Fifty a year are needed of the plate that carries two sliding finger blocks, one on each side of a washed-down bag gripper. The datum is the centre of its upper face, with y toward the blocks.

A 21 mm neck sits on that face, with four M5 threads on a 13 mm circle at 0, 90, 180 and 270°, and two 3 mm dowels on a 15 mm circle at 45 and 225°, 3.5 mm long. Two arm plates bolt on underneath with M5 at (±13, ±27) and (±22, 0), and have spare 5.5 mm holes at (±22, ±22). From below, a 4 mm key reaches through the plate to the four M5 screws that hold the neck's disc to the robot, on a 31.5 mm circle at 45, 135, 225 and 315°.

Each block's top leans 15°, falling outward. Its centre travels from y = 84 to 134 mm, and lies 47 mm down at y = 129. It is held from above by four M5 bolts, 32 mm apart along the travel and 70 mm across. Air fittings on its middle need 48 mm of free width. Each block is pushed outward with 42 N, 72 mm below its top.

The plate has to come down 47 mm, lean 15° and let a block slide, all in one stiff piece. I cut it from 4 mm stainless 304 and bend each side twice: down at 55°, then back to the 15° slope.

Each side ends in two prongs at 70 mm pitch, one over each pair of bolts. They are 20 mm wide, which leaves 50 mm between them for the fittings. Slots of 6.5 mm give the M5 bolts their travel, and their ends are the stops. Where the web has run out and only the slotted prongs are left, the push acts about 85 mm below the sheet: 42 N x 85 mm on 27 mm of remaining width is 50 MPa, a quarter of yield.

After bending, one dowel hole is reamed to 3.03 mm and the other milled as a slot 0.5 mm longer, along the line between them. The frame is then clocked without needing an exact dowel distance. The cut edges are brushed back 0.3 mm for safe handling and washing.

CAD program (FreeCAD, mm):

```python
"""Fork plate. Bridge with a slotted fork on each side. z = 0 is its upper face."""

import math
import FreeCAD as App
import Part
from FreeCAD import Vector

ROBOT_FACES = [(31.5, 5.5, 45, 5, 0), (40, 6.6, 22.5, 6, 67.5), (50, 6.6, 0, 6, 45)]
NECK_PCD = 13
DOWEL_D = 3
DOWEL_PCD = 15
DOWEL_PLAY = 0.03
DOWEL_ANGLE, DOWEL_SLOT = 45, 0.5  # the second stands in a slot, so much longer than wide along their line: their distance may stray
SHEET_T, BEND_R = 4, 5
FORK_EDGE = 0.3  # the fork plate's cut edges are brushed off so far
STEP_ANGLE, SLOPE = 55, 15  # each arm steps down, then runs on at the slope that leans the fingers inward
ARM_W, SLOT_W = 20, 6.5
FORK_STEP_AT, FORK_DROP = 43, 24
FORK_W, PRONG_PITCH, FORK_L = 55, 70, 102
FORK_SLOT_FROM, FORK_SLOT_TO = 11, 93
FORK_WEB, FORK_CROTCH_R = 14, 15
FRAME_BOLTS = [(13, -27), (22, 0), (13, 27)]  # of one arm plate
SPARE_HOLES = [(22, -22), (22, 22)]
M5_CLEAR = 5.5


def sin(degrees):
    return math.sin(math.radians(degrees))


def cos(degrees):
    return math.cos(math.radians(degrees))


def tan(degrees):
    return math.tan(math.radians(degrees))


def polar(r, angle):
    return r * cos(angle), r * sin(angle)


def square_of(pcd, first):
    return [polar(pcd / 2, first + 90 * k) for k in range(4)]


NECK_SCREWS = square_of(NECK_PCD, 0)
DOWELS = square_of(DOWEL_PCD, DOWEL_ANGLE)[::2]
FLANGE_SCREWS = square_of(ROBOT_FACES[0][0], ROBOT_FACES[0][2])
UPPER_SETBACK = (BEND_R + SHEET_T) * tan(STEP_ANGLE / 2)
KNEE_SETBACK = BEND_R * tan((STEP_ANGLE - SLOPE) / 2)


def slant_length(drop):
    return drop / sin(STEP_ANGLE) - UPPER_SETBACK - KNEE_SETBACK


def slant_plane(step_at):
    """On the upper face of a step, at the end of the upper bend."""
    turn = App.Rotation(Vector(0, 1, 0), STEP_ANGLE)
    return App.Placement(Vector(step_at, 0, 0) + turn.multVec(Vector(UPPER_SETBACK, 0, 0)), turn)


def knee(step_at, drop):
    """On the upper face of an arm, at the corner where the step meets the slope."""
    return App.Placement(Vector(step_at + drop / tan(STEP_ANGLE), 0, -drop), App.Rotation(Vector(0, 1, 0), SLOPE))


def strip_section(width, edge):
    y = width / 2
    points = [
        Vector(0, -y + edge, 0),
        Vector(0, y - edge, 0),
        Vector(0, y, -edge),
        Vector(0, y, -SHEET_T + edge),
        Vector(0, y - edge, -SHEET_T),
        Vector(0, -y + edge, -SHEET_T),
        Vector(0, -y, -SHEET_T + edge),
        Vector(0, -y, -edge),
    ]
    return Part.makePolygon(points + points[:1])


def slot(start, end, width):
    along = (end - start).normalize() * (width / 2)
    side = Vector(-along.y, along.x, 0)
    return Part.Face(Part.Wire([
        Part.LineSegment(start - side, end - side).toShape(),
        Part.Arc(end - side, end + along, end + side).toShape(),
        Part.LineSegment(end + side, start + side).toShape(),
        Part.Arc(start + side, start - along, start - side).toShape(),
    ]))


def stepped(step_at, drop, upper_w, lower_w, sloping, edge):
    """What hangs off the flat centre along +x: upper bend, slant, knee bend, and the outline that slopes. Its cut edges are broken by edge."""
    length, slant = slant_length(drop), slant_plane(step_at)
    upper = strip_section(upper_w, edge)
    lower = strip_section(lower_w, edge).translated(Vector(length, 0, 0)).transformed(slant.toMatrix())

    slope = sloping.extrude(Vector(0, 0, -SHEET_T))
    rims = [e for e in slope.Edges
            if e.BoundBox.ZLength < SHEET_T / 2 and e.CenterOfMass.x > KNEE_SETBACK + 0.001]
    slope = slope.makeChamfer(edge, rims)

    start = step_at - UPPER_SETBACK
    upper_bend = Part.Face(upper.translated(Vector(start, 0, 0))).revolve(
        Vector(start, 0, -SHEET_T - BEND_R), Vector(0, 1, 0), STEP_ANGLE)
    step = Part.makeLoft([upper.transformed(slant.toMatrix()), lower], True, True)
    knee_bend = Part.Face(lower).revolve(
        slant.multVec(Vector(length, 0, BEND_R)), Vector(0, -1, 0), STEP_ANGLE - SLOPE)
    return upper_bend.multiFuse([step, knee_bend, slope.transformed(knee(step_at, drop).toMatrix())])


def fork_outline():
    outer, inner = (PRONG_PITCH + ARM_W) / 2, (PRONG_PITCH - ARM_W) / 2
    prong_end = FORK_L - ARM_W / 2
    crotch_x, crotch_y = FORK_WEB + FORK_CROTCH_R, inner - FORK_CROTCH_R
    mid = FORK_CROTCH_R * cos(45)
    outline = Part.Wire([
        Part.LineSegment(Vector(KNEE_SETBACK, -outer, 0), Vector(prong_end, -outer, 0)).toShape(),
        Part.Arc(Vector(prong_end, -outer, 0), Vector(FORK_L, -PRONG_PITCH / 2, 0), Vector(prong_end, -inner, 0)).toShape(),
        Part.LineSegment(Vector(prong_end, -inner, 0), Vector(crotch_x, -inner, 0)).toShape(),
        Part.Arc(Vector(crotch_x, -inner, 0), Vector(crotch_x - mid, -crotch_y - mid, 0), Vector(FORK_WEB, -crotch_y, 0)).toShape(),
        Part.LineSegment(Vector(FORK_WEB, -crotch_y, 0), Vector(FORK_WEB, crotch_y, 0)).toShape(),
        Part.Arc(Vector(FORK_WEB, crotch_y, 0), Vector(crotch_x - mid, crotch_y + mid, 0), Vector(crotch_x, inner, 0)).toShape(),
        Part.LineSegment(Vector(crotch_x, inner, 0), Vector(prong_end, inner, 0)).toShape(),
        Part.Arc(Vector(prong_end, inner, 0), Vector(FORK_L, PRONG_PITCH / 2, 0), Vector(prong_end, outer, 0)).toShape(),
        Part.LineSegment(Vector(prong_end, outer, 0), Vector(KNEE_SETBACK, outer, 0)).toShape(),
        Part.LineSegment(Vector(KNEE_SETBACK, outer, 0), Vector(KNEE_SETBACK, -outer, 0)).toShape(),
    ])
    slots = [slot(Vector(FORK_SLOT_FROM, y, 0), Vector(FORK_SLOT_TO, y, 0), SLOT_W)
             for y in (-PRONG_PITCH / 2, PRONG_PITCH / 2)]
    return Part.Face(outline).cut(slots).Faces[0]


def fork_plate_centre():
    reach = FORK_STEP_AT - UPPER_SETBACK
    centre = Part.makeBox(FORK_W, 2 * reach, SHEET_T, Vector(-FORK_W / 2, -reach, -SHEET_T))
    centre = centre.makeChamfer(FORK_EDGE, [e for e in centre.Edges if abs(e.CenterOfMass.y) < 0.001])
    holes = NECK_SCREWS + FLANGE_SCREWS + [(k * x, y) for k in (-1, 1) for x, y in FRAME_BOLTS + SPARE_HOLES]
    return centre.cut([Part.makeCylinder(M5_CLEAR / 2, SHEET_T, Vector(x, y, -SHEET_T)) for x, y in holes])


fork = stepped(FORK_STEP_AT, FORK_DROP, FORK_W, PRONG_PITCH + ARM_W, fork_outline(), FORK_EDGE)
plate = fork_plate_centre().multiFuse([fork.rotated(Vector(0, 0, 0), Vector(0, 0, 1), angle) for angle in (90, 270)])

dowel_hole = Part.makeCylinder((DOWEL_D + DOWEL_PLAY) / 2, SHEET_T, Vector(*DOWELS[0], -SHEET_T))
slot_centre = Vector(*DOWELS[1], 0)
slot_half = Vector(*polar(DOWEL_SLOT / 2, DOWEL_ANGLE), 0)
dowel_slot = slot(slot_centre - slot_half, slot_centre + slot_half, DOWEL_D + DOWEL_PLAY).extrude(Vector(0, 0, -SHEET_T))

result = plate.cut([dowel_hole, dowel_slot]).removeSplitter()
Part.show(result)
```
